- Joins a chuck with four independent jaws to the T-slotted table of a small rotary table and keeps the two concentric.
- Datum: the table's top face and axis.
- Table, below: 100 mm across, with a 16 mm centre bore free for 7 mm down. Four T-slots lie at 90 degrees. Their M5 T-nuts fit no closer than 22.3 mm to the axis, with thread from 1 to 9 mm below the face.
- Chuck, above: 80 mm across, flat back, recess 56 mm across and 3 mm deep. Four M5 screws on a 67 mm circle reach 6.3 mm past its back, at any angle to the slots.
- Room: at most 21 mm between table and chuck.
- Load: 200 N in any direction, up to 40 mm off the axis and 41.5 mm above the chuck's back, so 8 N m of twist.
- Swarf and oil; 1,500 a year.

Table and chuck have different centring diameters and screw positions, so the plate carries one set on each side. It is turned from C45 bar, then drilled and tapped.

A 15.96 mm spigot enters the table and a 55.96 mm register enters the chuck. Each has 0.04 mm of play, which independent jaws can correct. Both are shorter than their recesses, so the flat faces seat first.

The table screws stand 22.5 mm from the axis. Further in, the T-nuts meet the slot ends; further out, the 9 mm counterbores break through the register. They leave 1 mm of wall there, which brittle iron could chip. Against twist each screw must pull 8 / (4 x 0.15 x 0.0225) = 590 N; 3 N m on an M5 gives 3 / (0.2 x 0.005) = 3,000 N.

The 9 mm flange is tapped through for the chuck's screws, which end 2.7 mm short of the table.

The model, in OpenSCAD:

```openscad
// Back plate.

$fn = 192;

PLAY = 0.04;
EDGE = 0.5;
CENTRE_D = 16;
CHUCK_D = 80;
CHUCK_SKEW = -5;
REGISTER_D = 56;
SCREW_R = 33.5;
PLATE_T = 9;
REGISTER_H = 2.5;
SPIGOT_H = 5;
PLATE_BORE = 8;
T_NUT_R = 22.5;
T_SINK_D = 9;
T_SEAT = 5;
// Each row: diameter, height and, where the corner is broken, its chamfer.
PLATE = [
    [PLATE_BORE, -SPIGOT_H],
    [CENTRE_D - PLAY, -SPIGOT_H, EDGE],
    [CENTRE_D - PLAY, 0],
    [CHUCK_D, 0, EDGE],
    [CHUCK_D, PLATE_T, EDGE],
    [REGISTER_D - PLAY, PLATE_T],
    [REGISTER_D - PLAY, PLATE_T + REGISTER_H, EDGE],
    [PLATE_BORE, PLATE_T + REGISTER_H]
];
eps = 0.01;

function point(row) = [row[0] / 2, row[1]];
function toward(a, b, size) = a + size * (b - a) / norm(b - a);

// The points of a turned outline, with its chamfers.
function corners(rows) = let (n = len(rows)) [
    for (i = [0 : n - 1])
        let (
            here = point(rows[i]),
            before = point(rows[(i + n - 1) % n]),
            after = point(rows[(i + 1) % n]),
            size = rows[i][2]
        )
        each is_undef(size)
            ? [here]
            : [toward(here, before, size), toward(here, after, size)]
];

module turned(rows) {
    rotate_extrude()
        polygon(corners(rows));
}

module polar(r, count, start) {
    for (i = [0 : count - 1])
        rotate([0, 0, start + i * 360 / count])
            translate([r, 0, 0])
                children();
}

difference() {
    turned(PLATE);

    polar(SCREW_R, 4, 45 + CHUCK_SKEW)
        translate([0, 0, -eps])
            cylinder(r = 2.5, h = PLATE_T + 2 * eps);

    polar(T_NUT_R, 4, 45) {
        translate([0, 0, -eps])
            cylinder(r = 2.75, h = PLATE_T + REGISTER_H + 2 * eps);
        translate([0, 0, T_SEAT])
            cylinder(d = T_SINK_D, h = PLATE_T + REGISTER_H - T_SEAT + eps);
    }
}
```
